Filters in a nitrogen generator are changed through a door in its left side, which also lets in cooling air.

- The opening is 548 x 1,205 mm, its lower edge 225 mm above the floor. The door lies flush with 3 mm gaps.
- It turns by 120° on 5 mm pins at top and bottom, 11 mm from the opening's rear edge and 7 mm behind the outer face.
- All round, its edge squeezes 10 mm foam by 30%; the foam rests on a face 22.5 mm deep.
- A bought swing handle has a cup of 24.6 x 131.6 mm, centred at mid-height and 55 mm from the opening's front edge. Its M4 screws are 72 mm above and below.
- A filter mat, 447 wide and 130 high, sits behind the door, centred across it and 370 mm above the floor.
- The cabinet's fan has a 115 mm bore and a 42 mm hub.
- Room at 5 to 40 °C; 150 a year.

A flat sheet of this height would flap and could not press on its seal, so the door is a pan: 1.5 mm DC01, 542 x 1,199 mm, laser-cut, with four edges folded in. The edges end 15.5 mm deep, which leaves the foam 22.5 - 15.5 = 7 mm.

The hinge holes go through the top and bottom edges. They are 5.5 mm wide and start only 1.25 mm from the bend, which would distort them, so they are drilled in line after folding. About the pins, the rounded outer corner sweeps a radius of 9.4 mm. The opening's edge is 11 mm away, so the door clears it and pushes only the foam aside.

Fourteen upright slots of 9 x 85 mm, 32 mm apart, let air in. Together they open 10,500 mm², more than the fan's own π/4 x (115² - 42²) = 9,000 mm². They span 425 x 85 mm, so the mat covers them all.

The handle's cutout is 25 x 132 mm, 0.4 mm over its cup, with two 4.5 mm screw holes.

The model, in build123d:

```python
"""Left door, about the middle of its opening at the outer face: x toward the machine's front, y up, z outward."""

import math
from build123d import *

SHEET, BEND_R = 1.5, 1.5
SIDE_HALF = 600
MULLION_HALF = 52
SILL_Z = 225
HEADER_Z = 1430
GAP, PAN_DEPTH = 3, 15.5  # the pan's edge squeezes the foam by 30%
PIVOT_EDGE = 11
PIVOT_DEPTH = 7
HINGE_PIN = 5
LEAF_HOLE = HINGE_PIN + 0.5
SLOTS, SLOT_PITCH, SLOT_W, SLOT_H, SLOT_Z = 14, 32, 9, 85, 370
HANDLE_EDGE = 55
HANDLE_CUP_W, HANDLE_CUP_H, HANDLE_SCREW = 25, 132, 72
CLEAR = {3: 3.4, 4: 4.5, 5: 5.5, 6: 6.6, 8: 9, 10: 12, 16: 17.5}  # ISO 273 holes, by the screw's size
SIDE_W = SIDE_HALF - MULLION_HALF
TALL_H, TALL_MID = HEADER_Z - SILL_Z, (HEADER_Z + SILL_Z) / 2
MID = SHEET / 2
CUT = Mode.SUBTRACT
Z = Vector(0, 0, 1)
CENTRE = [(0, 0)]
ALONG_Y = Plane(origin=(0, 0, 0), x_dir=(1, 0, 0), z_dir=(0, 1, 0))


def row(count, pitch, y=0):
    return [((k - (count - 1) / 2) * pitch, y) for k in range(count)]


def rounded(points, radii):
    """Lines through the points, with an arc at each inner point."""
    points = [Vector(*p) for p in points]
    edges, last = [], points[0]
    for before, corner, after, r in zip(points, points[1:], points[2:], radii):
        a, b = (before - corner).normalized(), (after - corner).normalized()
        half = math.radians(a.get_angle(b)) / 2
        start, end = corner + a * (r / math.tan(half)), corner + b * (r / math.tan(half))
        crest = corner + (a + b).normalized() * (r / math.sin(half) - r)
        edges += [Edge.make_line(last, start), Edge.make_three_point_arc(start, crest, end)]
        last = end
    return [*edges, Edge.make_line(last, points[-1])]


def folded(points, t=SHEET, radii=None, plane=Plane.XY):
    """Section of a folded sheet, from its middle line and its inside radii."""
    points = [Vector(*p) for p in points]
    radii = radii or [t] * (len(points) - 2)
    normals = [Z.cross(b - a).normalized() for a, b in zip(points, points[1:])]
    mitres = [normals[0], *((a + b) / (1 + a.dot(b)) for a, b in zip(normals, normals[1:])), normals[-1]]
    turns = [a.cross(b).Z for a, b in zip(normals, normals[1:])]
    edges, faces = [], []
    for side in (1, -1):
        faces.append([p + m * (side * t / 2) for p, m in zip(points, mitres)])
        edges += rounded(faces[-1], [r if turn * side > 0 else r + t for r, turn in zip(radii, turns)])
    edges += [Edge.make_line(faces[0][k], faces[1][k]) for k in (0, -1)]
    return plane * Face(Wire(edges))


def fold(points, start, end, plane=Plane.XY, t=SHEET, radii=None):
    """Folded sheet between two heights over the plane."""
    extrude(folded(points, t, radii, plane.offset(start)), end - start, dir=plane.z_dir)


def rod(d, start, end, plane=Plane.XY, at=CENTRE, mode=Mode.ADD):
    with BuildSketch(plane.offset(start)) as sketch:
        with Locations(*at):
            Circle(d / 2)
    extrude(sketch.sketch, end - start, dir=plane.z_dir, mode=mode)


def hole(d, start, end, plane=Plane.XY, at=CENTRE):
    rod(d, start, end, plane, at, CUT)


def slab(w, h, start, end, plane=Plane.XY, at=CENTRE, r=0, mode=Mode.ADD):
    with BuildSketch(plane.offset(start)) as sketch:
        with Locations(*at):
            RectangleRounded(w, h, r) if r else Rectangle(w, h)
    extrude(sketch.sketch, end - start, dir=plane.z_dir, mode=mode)


def slots(w, h, start, end, plane=Plane.XY, at=CENTRE, angle=90):
    with BuildSketch(plane.offset(start)) as sketch:
        with Locations(*at):
            SlotOverall(h, w, rotation=angle)
    extrude(sketch.sketch, end - start, dir=plane.z_dir, mode=CUT)


def pan(opening_w, opening_h):
    """The face of a door or panel and its four folded edges."""
    a, b, bend = opening_w / 2 - GAP, opening_h / 2 - GAP, SHEET + BEND_R + 0.5  # the corner reliefs stay open
    for plane, across, along, way in ((ALONG_Y, a, b, 1), (Plane.YZ, b, a, -1)):
        edge = across - MID
        fold([(-edge, way * PAN_DEPTH), (-edge, way * MID), (edge, way * MID), (edge, way * PAN_DEPTH)], bend - along, along - bend, plane)


def handle_cutout(x):
    slab(HANDLE_CUP_W, HANDLE_CUP_H, -SHEET, 0, at=[(x, 0)], r=2, mode=CUT)
    hole(CLEAR[4], -SHEET, 0, at=[(x, -HANDLE_SCREW), (x, HANDLE_SCREW)])


with BuildPart() as part:
    pan(SIDE_W, TALL_H)
    handle_cutout(SIDE_W / 2 - HANDLE_EDGE)
    slots(SLOT_W, SLOT_H, -SHEET, 0, at=row(SLOTS, SLOT_PITCH, SLOT_Z - TALL_MID))
    hole(LEAF_HOLE, -TALL_H / 2, TALL_H / 2, ALONG_Y, [(PIVOT_EDGE - SIDE_W / 2, PIVOT_DEPTH)])

result = part.part
```
